On tables and smooth floors, a 190 g robot car has to climb a 10° ramp, for which its two driven tyres need a grip of about 0.4; each carries up to 7.2 N and must not slip on its wheel at 45 mN·m. The wheel's rim is 39.6 mm across and runs from 7.7 mm inboard of the shaft's end to 0.4 mm outboard, where a flange 43.4 mm across and 1.4 mm thick begins. The axle lies 24 mm above the floor, the car's frame begins 11 mm inboard of the shaft's end, and 20,000 tyres are needed a year.

Natural rubber grips a table well above 0.4 and stretches over the flange-free side of the rim. I have it pressed in a shut mould.

The bore is 38.4 mm, 1.2 mm under the rim. At 3% stretch and a modulus near 2 MPa, the tyre presses on the rim with about 13 N in all. With a friction of 0.6 that holds roughly 0.15 N·m, over three times the stall torque, so no glue is needed.

It is 9 mm wide, which leaves 3.1 mm to the frame. On the outer side a lip stands round the flange's edge. As moulded its radius is 0.3 mm less than the flange's, but once stretched it has about 0.2 mm of room, so the tyre can seat against the flange.

The mould parts round the middle of the tread. The tread falls away slightly to both sides, so each half draws off cleanly, and the edges are rounded by 1.1 mm. The tread is moulded 47 mm across, measured over the seam, which stands 0.15 mm proud. Stretched over the rim, it grows to about 48 mm and holds the axle at its 24 mm. Moulded at 48 mm, it would grow to about 49 mm and lift the axle 0.5 mm too high. The lip's inside grows by about 1 mm too, and is moulded that much smaller.

CAD program (FreeCAD, mm):

```python
"""Tyre."""

import FreeCAD as App
import Part
from FreeCAD import Vector

TYRE_D, TYRE_CROWN, TYRE_EDGE = 48, 0.3, 1.1
TYRE_Z = (-7.9, 1.1)
SEAM_W, SEAM_H = 0.3, 0.15  # the mould's seam round the tread
TYRE_STRETCH = 1.2  # on the diameter
TYRE_GROWTH = 1  # tread and lip are moulded this much smaller across: the rim stretches them to size
DISH_D, DISH_RISE, DISH_T = 43.4, 1.8, 1.4
RIM_D = 39.6

bore, tread, flange = (RIM_D - TYRE_STRETCH) / 2, (TYRE_D - TYRE_GROWTH) / 2, (DISH_D - TYRE_GROWTH) / 2 + 0.2
inner, outer = TYRE_Z
seat, middle = DISH_RISE - DISH_T, (inner + outer) / 2
seam = [(tread - SEAM_H, middle - SEAM_W / 2), (tread, middle), (tread - SEAM_H, middle + SEAM_W / 2)]
section = [
    (bore, inner), (tread - TYRE_CROWN, inner), *seam, (tread - TYRE_CROWN, outer),
    (flange + 0.4, outer), (flange, seat), (bore, seat)]
profile = Part.makePolygon([Vector(x, 0, z) for x, z in section + section[:1]])
tyre = Part.Face(profile).revolve(Vector(0, 0, 0), Vector(0, 0, 1), 360)
shoulders = [
    e for e in tyre.Edges
    if isinstance(e.Curve, Part.Circle) and abs(e.Curve.Radius - (tread - TYRE_CROWN)) < 1e-4]
tyre = tyre.makeFillet(TYRE_EDGE, shoulders)

result = tyre
Part.show(result)
```
